- Two flat arm links, each 3 mm thick, must stay parallel with 41 mm between their inner faces. Two of these pieces join them, side by side.
- Each link has a rail 7.5 mm wide at this place. The joint's centre is 3.7 mm from the rail's inner edge, and the two joints are 9 mm apart.
- One link has an M3 thread there, the other a 3.4 mm hole.
- The second link goes on last, from outside, when the head is already between the links.
- Load: a 5 N sideways push at the links' far end, 82 mm out, which tries to lean them over.
- 40 a year.

Length is what matters, so I face both ends of a plain round bar to 41 mm. At 6 mm across it stays inside the 7.5 mm rail and leaves 3 mm to its neighbour.

Both ends have a blind M3 thread, 7 mm deep. A set screw joins one end to the tapped link, and an ordinary screw through the other link closes the arm from outside.

The sideways push makes 5 × 82 = 410 N mm. Even if one end of one tie took it all, the drilled section, 6 mm outside and 3 mm inside, would see 410 / 19.9 = 21 MPa. Aluminium 6061 is therefore enough, and a steel bar would only add weight to the arm. Chamfers of 0.3 mm keep burrs off the faces that set the spacing.

The model, in build123d:

```python
"""Link tie."""

import math
from collections import namedtuple
from build123d import *

Z = Vector(0, 0, 1)
ON_BASE = (Align.CENTER, Align.CENTER, Align.MIN)
EDGE = 0.3  # lead-in chamfer
COARSE = {2: 0.4, 2.5: 0.45, 3: 0.5, 4: 0.7, 5: 0.8, 6: 1}
SINK_D = 6.8
LINK_GAP = 41
TIE_D = 6
Drilled = namedtuple("Drilled", "at along d depth kind", defaults=["plain"])  # kind: plain, clinch, reamed, sunk, tapped, blind


def outline(corners):
    """A face through corners (x, y), or (x, y, radius) where they are rounded."""
    points, spans = [Vector(c[0], c[1]) for c in corners], []
    for k, corner in enumerate(corners):
        here = points[k]
        if len(corner) == 2:
            spans.append((here, here))
            continue
        back, on = (points[k - 1] - here).normalized(), (points[(k + 1) % len(points)] - here).normalized()
        half = math.acos(back.dot(on)) / 2
        reach, rise = corner[2] / math.tan(half), corner[2] / math.sin(half) - corner[2]
        spans.append((here + back * reach, here + (back + on).normalized() * rise, here + on * reach))
    edges = []
    for span, after in zip(spans, spans[1:] + spans[:1]):
        if len(span) == 3:
            edges.append(Edge.make_three_point_arc(*span))
        if (after[0] - span[-1]).length > 1e-6:
            edges.append(Edge.make_line(span[-1], after[0]))
    return Face(Wire(edges))


def turned(profile, mode=Mode.ADD):
    """Revolves corners (diameter, z) about z."""
    revolve(Plane.XZ * outline([(d / 2, z) for d, z in profile]), Axis.Z, mode=mode)


def core_depth(hole):
    """A blind thread is drilled three pitches deeper than it is tapped."""
    return hole.depth + 3 * COARSE[hole.d]


def drill(holes):
    for hole in holes:
        with Locations(Plane(hole.at, z_dir=hole.along)):
            Cylinder(hole.d / 2, hole.depth, align=ON_BASE, mode=Mode.SUBTRACT)
            if hole.kind == "blind":
                Cylinder((hole.d - COARSE[hole.d]) / 2, core_depth(hole), align=ON_BASE, mode=Mode.SUBTRACT)
            if hole.kind == "sunk":
                Cone(SINK_D / 2, 0, SINK_D / 2, align=ON_BASE, mode=Mode.SUBTRACT)


def bar_profile(diameter, length, edge):
    return [(0, 0), (diameter - 2 * edge, 0), (diameter, edge), (diameter, length - edge), (diameter - 2 * edge, length), (0, length)]


def end_threads(length, d, depth):
    return [Drilled((0, 0, 0), Z, d, depth, "blind"), Drilled((0, 0, length), -Z, d, depth, "blind")]


TIE_PROFILE, TIE_HOLES = bar_profile(TIE_D, LINK_GAP, EDGE), end_threads(LINK_GAP, 3, 7)

with BuildPart() as tie:
    turned(TIE_PROFILE)
    drill(TIE_HOLES)

result = tie.part
```
